Where a servo's flat lead leaves the case, something must grip it and keep it off the plastic edge. The lead has three 1.2 mm cores side by side. Zero is its axis at the outer face of the case. The wall there is 1.15 mm thick above and 1.25 mm below a seam that lies 0.3 mm over the axis, and the two halves close on a window 5.2 mm wide and 3.1 mm high with 0.4 mm corners. A circuit board begins 2.55 mm behind the outer face. The lead gets bent and tugged by hand; 100,000 servos are built a year, each with one lead.

The part must be soft enough to squeeze and to bend with the lead, so it is moulded in TPE.

Its neck is as wide as the window but 3.5 mm high, 0.4 mm more than the opening. Closing the seam presses it on to the cores, which lie in a slot of 3.6 × 1.2 mm. That grip alone is too weak. The squeeze is 0.4 mm in 2.3 mm of TPE, or 17%; at a modulus of about 5 MPa it presses with 0.9 MPa on 3.6 × 1.2 mm above and below the cores, and at a friction of 0.5 that holds about 4 N. A tug by hand can reach 20 N, and the cores' solder joints, 5.75 mm behind the outer face, would take the rest. So once the lead is soldered, a bead of epoxy is laid round all three cores and fixes them to the board along 2.5 of the 3.2 mm between its edge and the joints. If it wets two thirds of each core's girth, it grips 3 × 2.5 × 2.5 mm, or 19 mm², and a tug of 20 N loads that with 1.1 MPa. Epoxy holds about 2 MPa on PVC, so the lead is ordered with PVC insulation; silicone wouldn't bond.

Flanges on both sides keep the grommet in the wall. The outer one is 6.4 × 4.8 mm and 1.2 mm thick, and covers the window. The inner one is 0.8 mm thick and takes as much of a pull on the lead as the neck can grip. The neck is 1.3 mm long for the thicker wall, so the grommet ends 2.1 mm inside, 0.45 mm short of the board.

Outside, a sleeve 3.4 mm long tapers along the lead and spreads its bend. A slide forms the slot.

The model, in CadQuery:

```python
"""Grommet. Origin on the lead's axis at the case's outer face."""

import cadquery as cq

LEAD_IN = 0.3
EDGE_R = 0.2
BOTTOM_WALL = 1.25
CORE_D = 1.2
FLANGE_W, FLANGE_H, FLANGE_T = 6.4, 4.8, 1.2
SLEEVE_W, SLEEVE_H, SLEEVE_L, SLEEVE_R, SLEEVE_DRAFT = 5.2, 3, 3.4, 0.9, 3
NOTCH_W, NOTCH_H, NOTCH_R, NECK_SQUEEZE = 5.2, 3.1, 0.4, 0.2  # the case squeezes the neck on to the lead; epoxy on the board holds a tug
INNER_FLANGE_H, INNER_FLANGE_T = 4.2, 0.8


def rounded_rect(width, height, radius):
    return cq.Sketch().rect(width, height).vertices().fillet(radius)


neck = BOTTOM_WALL + 0.05
grommet = (
    cq.Workplane("YZ")
    .placeSketch(rounded_rect(FLANGE_W, FLANGE_H, NOTCH_R))
    .extrude(-FLANGE_T)
    .faces("<X")
    .edges()
    .fillet(EDGE_R)
)
sleeve = (
    cq.Workplane(cq.Plane(origin=(-FLANGE_T, 0, 0), xDir=(0, 1, 0), normal=(-1, 0, 0)))
    .placeSketch(rounded_rect(SLEEVE_W, SLEEVE_H, SLEEVE_R))
    .extrude(SLEEVE_L, taper=SLEEVE_DRAFT)
)
sleeve_root = cq.selectors.BoxSelector(
    (-FLANGE_T - 0.1, -SLEEVE_W / 2 - 0.1, -SLEEVE_H / 2 - 0.1),
    (-FLANGE_T + 0.1, SLEEVE_W / 2 + 0.1, SLEEVE_H / 2 + 0.1),
    boundingbox=True,
)
grommet = grommet.union(sleeve).edges(sleeve_root).fillet(LEAD_IN)

# neck and inner flange
grommet = grommet.union(
    cq.Workplane("YZ")
    .placeSketch(rounded_rect(NOTCH_W, NOTCH_H + 2 * NECK_SQUEEZE, NOTCH_R))
    .extrude(neck)
).union(
    cq.Workplane("YZ")
    .workplane(offset=neck)
    .placeSketch(rounded_rect(FLANGE_W, INNER_FLANGE_H, NOTCH_R))
    .extrude(INNER_FLANGE_T)
)

result = grommet.cut(
    cq.Workplane("YZ").slot2D(3 * CORE_D, CORE_D).extrude(FLANGE_T + SLEEVE_L, both=True)
)
```
